- A fixed pivot on the inside of a rover's hull wall. One carries the foot of the lid's gas spring, the other the notched link that props the lid.
- Datum: the wall's inner face. The wall is 3 mm aluminium, countersunk outside for an M4 × 8 screw.
- Spring eye or link: 6 mm thick, for a 6 mm pin, its middle 11.5 mm from the wall. It must turn freely and come off without disturbing the post.
- Load: 200 N across the pin with the lid propped under a 20 kg payload; 400 N if the lid is knocked.
- Exposed to damp whenever the lid is open in the field.
- 600 a year, the same piece in both places.

The eye's middle lies 11.5 mm out, but a 6 mm pin alone would seat poorly on a thin wall. So the post has a broad base, 13.5 mm across and 8.3 mm long, and then a 5.95 mm pin. Stainless 303 turns well and doesn't rust in damp.

A knock of 400 N acts 3.2 mm beyond the base: 1,280 N mm on 20.7 mm³, or 62 MPa. At the wall the same knock asks about 400 × 11.5 / 6.75 = 680 N of the M4 screw, well within its preload.

The eye has 0.2 mm of play on each side, up to a groove 5 mm in diameter for a snap-on clip. The clip comes off by hand tool and the post stays put.

The M4 thread is 6.5 mm deep and takes the 5 mm of screw that passes the wall. Flats 12 mm across, milled on the outer part of the base, let a spanner hold the post.

CAD program (FreeCAD, mm):

```python
"""Stay post."""

import math

import FreeCAD as App
import Part
from FreeCAD import Vector

PLATE = 3
TUB_X = 154
WALL_X = TUB_X - PLATE
PIVOT_D = 6
STAY_X = 139.5
STAY_EYE_T = 6
STAY_PLAY = 0.2
STAY_POST_BASE = WALL_X - STAY_X - STAY_EYE_T / 2 - STAY_PLAY
STAY_POST_FLATS = 12


def turned_profile(*corners):
    """Returns the solid of revolution about z whose half section has these corners (diameter, z)."""
    points = [Vector(d / 2, 0, z) for d, z in corners]
    half = Part.Face(Part.makePolygon(points + points[:1]))
    return half.revolve(Vector(0, 0, 0), Vector(0, 0, 1), 360)


def sleeve(bore, outside, length):
    return Part.makeCylinder(outside / 2, length).cut(Part.makeCylinder(bore / 2, length))


STAY_GROOVE_AT = STAY_POST_BASE + STAY_EYE_T + 2 * STAY_PLAY
STAY_POST_OUTSIDE = [(13.5, 0), (13.5, STAY_POST_BASE), (PIVOT_D - 0.05, STAY_POST_BASE), (PIVOT_D - 0.05, STAY_GROOVE_AT + 2), (PIVOT_D - 1, STAY_GROOVE_AT + 2.5)]
STAY_GROOVE, STAY_THREAD, STAY_HEX_AT = (5, 0.8), 6.5, 4

post = turned_profile((0, 0), *STAY_POST_OUTSIDE, (0, STAY_POST_OUTSIDE[-1][1]))
post = post.cut(sleeve(STAY_GROOVE[0], 12, STAY_GROOVE[1]).translated(Vector(0, 0, STAY_GROOVE_AT)))

# for a spanner
corner_r = STAY_POST_FLATS / 2 / math.cos(math.pi / 6)
corners = [Vector(corner_r * math.cos(i * math.pi / 3), corner_r * math.sin(i * math.pi / 3), STAY_HEX_AT) for i in range(6)]
hexagon = Part.Face(Part.makePolygon(corners + corners[:1])).extrude(Vector(0, 0, STAY_POST_BASE))
around = Part.makeCylinder(STAY_POST_FLATS, STAY_POST_BASE, Vector(0, 0, STAY_HEX_AT))
post = post.cut(around.cut(hexagon))

post = post.cut(Part.makeCylinder(4 / 2, STAY_THREAD))
post = post.cut(Part.makeCylinder(3.3 / 2, STAY_THREAD + 1.2))

result = post.removeSplitter()
Part.show(result)
```
